- Holds a control board upright in a closed, dry control box, in front of a motor.
- Datum: the box's middle plane, the motor's front face and the top of the floor plate. Directions: sideways, forward, up.
- Board 54 × 80 mm, its middle 48.8 mm up and its back face 9 mm forward. Four M3 holes on a 46 × 72 mm pattern.
- The floor plate lies on an aluminium deck that can take threads.
- Sheet flanges of the box lie on the floor on both sides, up to 19 mm from the middle and 1.2 mm high.
- The front panel's rear face is 45.5 mm forward. The carrier goes in from above, before the board.
- Board and plugs weigh less than 0.1 kg.
- 500 a year.

With so light a board, an angle of 1.21 mm sheet is enough. It is laser-cut and folded once. Galvanised steel needs no paint in a dry box.

The foot is 32 mm wide and so lies between the two box flanges with 3 mm to spare on each side. It points forward, away from the motor. Two M4 screws 16 mm apart go through it into the deck, 12 mm forward. They end up under the board, which is why the carrier is screwed down first.

The upright stands 2 mm from the motor. From 6.8 mm above the floor it widens to 58 mm, above the box flanges, to back the whole board. Four 4.2 mm holes on the board's pattern take press-in standoffs. These are 7 mm long from the sheet's rear face and bring the board to 9 mm. The holes' middles lie 6 mm from the side, top and lower edges, which such standoffs need, or the edge bulges and grips them less. An upright 55 mm wide and 1 mm lower would back the board too, but leave only 4.5 mm at the sides and 5 mm at the top.

CAD program (FreeCAD, mm):

```python
"""Board carrier. X runs sideways from the box's middle plane, -Y forward and Z up.
The motor's front face is at y = -30, and the top of the floor plate at z = 58.21."""

import FreeCAD as App
import Part
from FreeCAD import Vector

CLEAR = {2.5: 2.9, 3: 3.4, 4: 4.5, 5: 5.5, 6: 6.6, 8: 8.5}
SHEET = 1.21
BEND_R = 1.5
DECK_Z = 57
BOX_X = -76
FLOOR_Z = DECK_Z + SHEET
CARRIER_Y, CARRIER_FOOT, CARRIER_W, CARRIER_TOP = -32, 17, 58, 149
CARRIER_SCREWS = [(BOX_X + i * 8, -42) for i in (-1, 1)]
BOARD_Z = 107
BOARD_HOLES = [(i * 23, j * 36) for i in (-1, 1) for j in (-1, 1)]
STANDOFF_D = 4.2
Y = Vector(0, 1, 0)
Z = Vector(0, 0, 1)


def fillet_at(shape, point, radius):
    """Round the edge whose middle is at point."""
    edges = [e for e in shape.Edges if (e.CenterOfMass - point).Length < 1e-4]
    return shape.makeFillet(radius, edges)


def holes(points, way, d, depth):
    """Holes from each point along way."""
    return [Part.makeCylinder(d / 2, depth, Vector(*p), way) for p in points]


def make_board_carrier():
    front = CARRIER_Y - CARRIER_FOOT
    inner_y, inner_z = CARRIER_Y - SHEET, FLOOR_Z + SHEET
    section = [
        (front, FLOOR_Z),
        (CARRIER_Y, FLOOR_Z),
        (CARRIER_Y, CARRIER_TOP),
        (inner_y, CARRIER_TOP),
        (inner_y, inner_z),
        (front, inner_z),
        (front, FLOOR_Z),
    ]
    wire = Part.makePolygon([Vector(-16, y, z) for y, z in section])
    strip = Part.Face(wire).extrude(Vector(32, 0, 0))
    strip = fillet_at(strip, Vector(0, inner_y, inner_z), BEND_R)
    strip = fillet_at(strip, Vector(0, CARRIER_Y, FLOOR_Z), BEND_R + SHEET)

    # The edges lie 6 from the middles of the standoffs' holes
    plate = Part.makeBox(CARRIER_W, SHEET, CARRIER_TOP - (DECK_Z + 8),
                         Vector(-CARRIER_W / 2, inner_y, DECK_Z + 8))
    corners = [e for e in plate.Edges if abs(e.Length - SHEET) < 1e-4]
    plate = plate.makeFillet(2, corners)

    carrier = strip.fuse(plate).removeSplitter()
    cutters = holes([(x - BOX_X, y, FLOOR_Z) for x, y in CARRIER_SCREWS], Z, CLEAR[4], SHEET)
    cutters += holes([(u, CARRIER_Y, BOARD_Z + v) for u, v in BOARD_HOLES], Y * -1, STANDOFF_D, SHEET)
    return carrier.cut(cutters)


result = make_board_carrier()
Part.show(result)
```
